- One of two supports that carry a tray at 130 °C in a plastic housing and set the gap between tray and clamp sheet. 10,000 a year.
- Datum: middle clamp screw, z = 0 at the clamp sheet, x outward, mm.
- In the gap: a 1.5 heater and sponge 4 thick, to be squeezed by 30 %. The heater's edge is at x -5.8.
- M3 clamp screws pass up at (0, -56), (0, 0) and (0, 56), each holding about 60 N of sponge force.
- Housing bosses: 6 across, tops at z = 0, at (14.2, ±56), for 2.9 mm screws from above.
- The tray and all it carries weigh 27 N, shared by four bosses in all.
- The housing softens near 100 °C, so little heat may pass.

The part has to be stiff at 130 °C yet a poor conductor, which points to glass-filled PPS, moulded.

Heater and squeezed sponge need 1.5 + 4 - 1.2 = 4.3 mm, so three eyes of exactly that height take the screws. Tightening stops on the eyes, and the sponge's squeeze doesn't depend on torque. They are 10 mm across, which leaves 0.8 mm to the heater.

Two ears, 9 mm wide and 3 mm thick, reach out to the housing's bosses. Tray screws and housing screws are 14.2 mm apart, so no metal bridges hot and cold; each ear passes little more than a tenth of a watt. At 6.8 N an ear, the stress beside the eye is 6.8 x 9.2 / 13.5 = 4.6 MPa, which leaves ample margin for a knock.

A 4 mm wide web joins the eyes, so one piece places three of them. All holes are plain and drafted, and nothing is undercut.

CAD program (build123d, mm):

```python
"""Standoff. Three eyes set the pressure pad's squeeze and two ears carry the tray; all screws pass through, and no metal leads heat down."""

from build123d import *

HEATER_T = 1.5
SPONGE_T = 4
SPONGE_SQUEEZE = 1.2
STANDOFF_H = HEATER_T + SPONGE_T - SPONGE_SQUEEZE
CLAMP_HOLE = 3.6
CLAMP_X = 50.8
CLAMP_ROW = (-56, 0, 56)
MOUNT_X = 65
EAR_W = 10
EAR_T = 3
UP = (Align.CENTER, Align.CENTER, Align.MIN)

reach = MOUNT_X - CLAMP_X
with BuildPart() as standoff:
    with BuildSketch():
        Rectangle(4, CLAMP_ROW[-1] - CLAMP_ROW[0])
        with Locations(*[(reach / 2, y) for y in CLAMP_ROW[::2]]):
            SlotCenterToCenter(reach, EAR_W - 1)
    extrude(amount=EAR_T, taper=1)
    with Locations(*[(0, y) for y in CLAMP_ROW]):
        Cone(EAR_W / 2, EAR_W / 2 - 0.1, STANDOFF_H, align=UP)
    with Locations(*[(0, y) for y in CLAMP_ROW], *[(reach, y) for y in CLAMP_ROW[::2]]):
        Cone(CLAMP_HOLE / 2, CLAMP_HOLE / 2 - 0.05, STANDOFF_H, align=UP, mode=Mode.SUBTRACT)

result = standoff.part
```
